- Closes the upper end of a small hydraulic damper, and guides and seals its rod.
- Heights are from the cylinder's mouth, upward positive.
- Cylinder: M30 × 1 thread from -10 to -4.2; smooth 30.4 mm bore above it, with a lead-in that widens to 31 mm over the top 0.6 mm; 33.6 mm outside.
- Inside, a loose sleeve of 27 mm outside and 22 mm bore ends at -10 and must be clamped down.
- Rod: 9.96 mm, ground and chromed, sliding 53 mm at every full bend.
- Room: the piston comes up to -12, the rod's end fitting down to +6.4.
- Pressure below: 150 bar. Side load on the rod: about 200 N.
- Dust and rain from above.
- Must unscrew for new seals.
- 5,000 a year.

Pressure lifts the gland with 647 mm² × 15 MPa = 9.7 kN, which about 5 mm of M30 thread holds in 7075-T6. All its faces are round, so I turn it from bar. Bush seat, rod bore, seal groove and thread are cut in one chucking, so the rod runs true.

A lined bush in a 12 mm seat, 6 mm deep, takes the side load. Above it an O-ring alone could creep into the gap at 150 bar. The groove, 13.3 mm across and 3.6 mm long, therefore also holds a 1 mm PTFE back-up ring, and the 10.1 mm bore leaves only 0.07 mm behind it. A 14 mm recess on top takes a wiper.

Outside, an O-ring groove seals in the smooth bore above the thread. The flange stands 0.2 mm off the cylinder, so that tightening clamps the sleeve. Two 2.5 mm holes fit a pin spanner.

CAD program (CadQuery, mm):

```python
"""Gland. Heights are from the damper's lower pivot; the cylinder's mouth is at z = 125."""

import math
import cadquery as cq

SIDES = (1, -1)
DRILL_POINT = 118
RUNNING = 0.04  # play of a machined running fit, on the diameter
BUSH_WALL = 1
ROD_D = 10
ROD_WAY = 10.1
BARREL_D = 33.6
CYLINDER_TOP = 125
END_THREAD = 30
END_SEAL = 30.4
END_L = 10
END_FLANGE = 2.5
END_GROOVE, END_GROOVE_L, END_GROOVE_Z = 28, 2, CYLINDER_TOP - 2.4  # closed, and below the lead-in
SLEEVE_TOP = CYLINDER_TOP - END_L
RING_GROOVE_L = 2.6
GLAND_BOSS, GLAND_TOP, GUIDE_L, ROD_GROOVE, ROD_SEAL_Z, WIPER_D, WIPER_H = 19, 129.5, 6, 13.3, 123.3, 14, 2.6
BACK_UP_T = 1
GLAND_FLANGE = CYLINDER_TOP + 0.2  # stands off the barrel, so that the gland clamps the sleeve
GLAND_HOLES = [(s * 12, 0, CYLINDER_TOP + END_FLANGE) for s in SIDES]  # for a pin spanner
GLAND_HOLE_D, GLAND_HOLE_DEPTH = 2.5, 2


def turned(*corners):
    """A round piece about z, from the corners (diameter, height) or (diameter, height, chamfer) of half its section."""
    points, outline = [cq.Vector(c[0] / 2, c[1]) for c in corners], []
    for k, (corner, point) in enumerate(zip(corners, points)):
        neighbours = (points[k - 1], points[(k + 1) % len(points)])
        outline += [point + (n - point).normalized() * corner[2] for n in neighbours] if len(corner) > 2 else [point]
    return cq.Workplane("XZ").polyline([(p.x, p.y) for p in outline]).close().revolve(360, (0, 0, 0), (0, 1, 0))


def groove(d, root, middle, width):
    """The four corners of a groove in the diameter d, rising if the width is positive."""
    return (d, middle - width / 2), (root, middle - width / 2), (root, middle + width / 2), (d, middle + width / 2)


def drill(d, depth):
    """What a drill takes out, downwards from the origin."""
    return turned((0, 0.5), (d, 0.5), (d, -depth), (0, -depth - point_length(d)))


def point_length(d):
    return d / 2 / math.tan(math.radians(DRILL_POINT / 2))


bush, way, flange, land = ROD_D + 2 * BUSH_WALL, ROD_WAY, BARREL_D, END_SEAL - RUNNING
low, high = END_GROOVE_Z - END_GROOVE_L / 2, END_GROOVE_Z + END_GROOVE_L / 2
gland = turned(
    (bush, SLEEVE_TOP, 0.4), (END_THREAD, SLEEVE_TOP, 0.7), (END_THREAD, low), (END_GROOVE, low), (END_GROOVE, high), (land, high),
    (land, GLAND_FLANGE), (flange, GLAND_FLANGE), (flange, CYLINDER_TOP + END_FLANGE, 1), (GLAND_BOSS, CYLINDER_TOP + END_FLANGE),
    (GLAND_BOSS, GLAND_TOP, 0.8), (WIPER_D, GLAND_TOP, 0.3), (WIPER_D, GLAND_TOP - WIPER_H), (way, GLAND_TOP - WIPER_H),
    *groove(way, ROD_GROOVE, ROD_SEAL_Z + BACK_UP_T / 2, -RING_GROOVE_L - BACK_UP_T), (way, SLEEVE_TOP + GUIDE_L), (bush, SLEEVE_TOP + GUIDE_L),
)
for at in GLAND_HOLES:
    gland = gland.cut(drill(GLAND_HOLE_D, GLAND_HOLE_DEPTH).translate(at))

result = gland
```
